- Passes a cam's push to a plunger in a pump head, past an air duct that lies in between.
- Datum: the face that the cam presses; depths run towards the plunger.
- Cam: 10.6 mm wide, on a pivot 4 mm above the face. It wipes across the face as it turns and pushes it down 2 mm, with 220 N at the end. Shortly before the end its rounded corner pushes the face 2.16 mm down.
- Plunger: its flat top lies 13.1 mm down and moves along. It is a web 6.6 mm wide, centred under the face and running lengthwise, which joins a round of 10.6 mm centred 5.1 mm from the face's middle.
- Duct: a fixed rib 4.4 mm wide, centred under the face. Its top is 4.8 mm down before the cam moves.
- The head leaves a slot on each side of the rib, 7.1 mm long; over both slots there is 9.1 mm.
- Greased once, then exposed to damp and dust.
- 100,000 a year, at the lowest cost.

The duct stands in the way, so the part is a bridge on two legs. The bridge is 2.2 mm thick. At the cam's peak, 2.16 mm down, its underside is still 4.8 - 2.2 - 2.16 = 0.44 mm above the rib.

Acetal suits the wiping cam and the sliding legs. With 110 N on each leg the bridge bends at about 110 × (3.35 - 2.2) / 5.5 = 23 MPa, well within the material. The legs are thinnest at their feet, about 1.85 x 6.5 mm each, and carry 220 / 24 = 9 MPa. They overhang the plunger's web, so only about 7.5 mm² of each foot bears on it, at 220 / 15 = 15 MPa, which acetal also stands.

The face is 6.8 x 8.8 mm, which fits the head's slots with a little play. The gap between the legs starts at 4.6 mm, 0.1 mm clear of the rib a side. Outside and gap both taper by 0.6°, so a plain two-plate mould makes the part without slides. It is parted at the cam's face, where the outline is widest.

CAD program (OpenSCAD, mm):

```openscad
// Saddle. Carries the cam's push past the head's air duct to the plunger; its origin is on the cam's face.

$fn = 96;

DRAFT = 0.6;
PIVOT_Y = 14.5;
RIB_W = 4.4;
CAM_LOW = 4;
SADDLE_L = 6.8;
SADDLE_W = 8.8;
SADDLE_T = 2.2;
PLUNGER_Y = -2.6;

high = PIVOT_Y - CAM_LOW - PLUNGER_Y;

// The plane square to the cam's push at y; it faces the plunger, towards -Y.
module across(y) {
    translate([0, y, 0])
        rotate([90, 0, 0])
            children();
}

// A centred block that narrows by the draft angle on all four sides.
module drafted(l, w, h, draft) {
    inset = 2 * h * tan(draft);
    linear_extrude(height = h, scale = [(l - inset) / l, (w - inset) / w])
        square([l, w], center = true);
}

module saddle() {
    across(0)
        drafted(SADDLE_L, SADDLE_W, high, DRAFT);
}

module slot() {
    across(-SADDLE_T)
        drafted(SADDLE_L + 1, RIB_W + 0.2, high, -DRAFT);
}

difference() {
    saddle();
    slot();
}
```
